We need the nut that holds a foot to each end of a laboratory filtration manifold.

- **Stud:** M24 × 1.5, standing 17.5 mm out of the manifold's end boss. Two flats, 21 mm across, cut through its thread. The boss has a hexagon 32 mm across flats.
- **Foot:** a polished 5 mm plate on edge, against the boss. Its keyed hole is 24.3 mm across, 21.3 mm over the flats. That play is used to level the unit before tightening.
- **Room:** 12.5 mm from the foot's outer face to the head of the port fitting, screwed in later. The bench is 32 mm below the stud's axis.
- **Load:** dragging the full unit pushes the foot's lower edge sideways with about 18 N.
- **Environment:** splashes of water and ethanol, steam at 134 °C, dry heat at 180 °C. No filtrate reaches it.

Two go on each unit, so 1,600 a year.

The nut has to lock a levelled foot without marking it, in 12.5 mm of length.

I turn it from 32 mm hexagon bar, so the spanner flats come with the stock and one spanner size fits both nut and boss. 304 is enough because filtrate never touches it.

A round collar, 29 mm across and 4.5 mm long, faces the foot. It keeps the spanner 4.5 mm away from the polished plate. With the bore chamfered 0.5 mm, it bears on a ring from 25 to 29 mm, outside the foot's 24.3 mm hole.

The stud's flats remove about a third of the thread's circumference, so I thread the nut over its whole 11 mm. That leaves 1.5 mm to the fitting's head. The 18 N drag acts 32 mm below the axis and tries to rock the foot: 18 × 32 / 14.5 = 40 N at the collar's edge, which is little for this thread.

Both hexagon faces are chamfered at 30°.

CAD program (CadQuery, mm):

```python
"""Foot nut."""

from math import radians, tan
import cadquery as cq

BOSS_AF = 32
STUD_D = 24
NUT_L, COLLAR_D, COLLAR_L = 11, 29, 4.5
EDGE = 0.5


def hexagon_outline(af, z0, z1):
    """The turned outline of a hexagon: both faces chamfered at 30 degrees."""
    face, corners = af - 1, af * 1.2
    drop = (corners - face) / 2 * tan(radians(30))
    return [(face, z0), (corners, z0 + drop), (corners, z1 - drop), (face, z1)]


def hexagon(af, z0, z1):
    corners = [(0, z0), *hexagon_outline(af, z0, z1), (0, z1)]
    turned = (
        cq.Workplane("XZ")
        .polyline([(d / 2, z) for d, z in corners])
        .close()
        .revolve(360, (0, 0, 0), (0, 1, 0))
    )
    return (
        cq.Workplane("XY")
        .transformed(offset=(0, 0, z0), rotate=(0, 0, 30))
        .polygon(6, af, circumscribed=True)
        .extrude(z1 - z0)
        .intersect(turned)
    )


nut = (
    cq.Workplane("XY")
    .circle(COLLAR_D / 2)
    .extrude(COLLAR_L)
    .union(hexagon(BOSS_AF, COLLAR_L, NUT_L))
    .faces(">Z")
    .workplane(origin=(0, 0, 0))
    .hole(STUD_D)
)
nut = nut.edges("%CIRCLE").edges(cq.selectors.RadiusNthSelector(0)).chamfer(EDGE)

result = nut
```
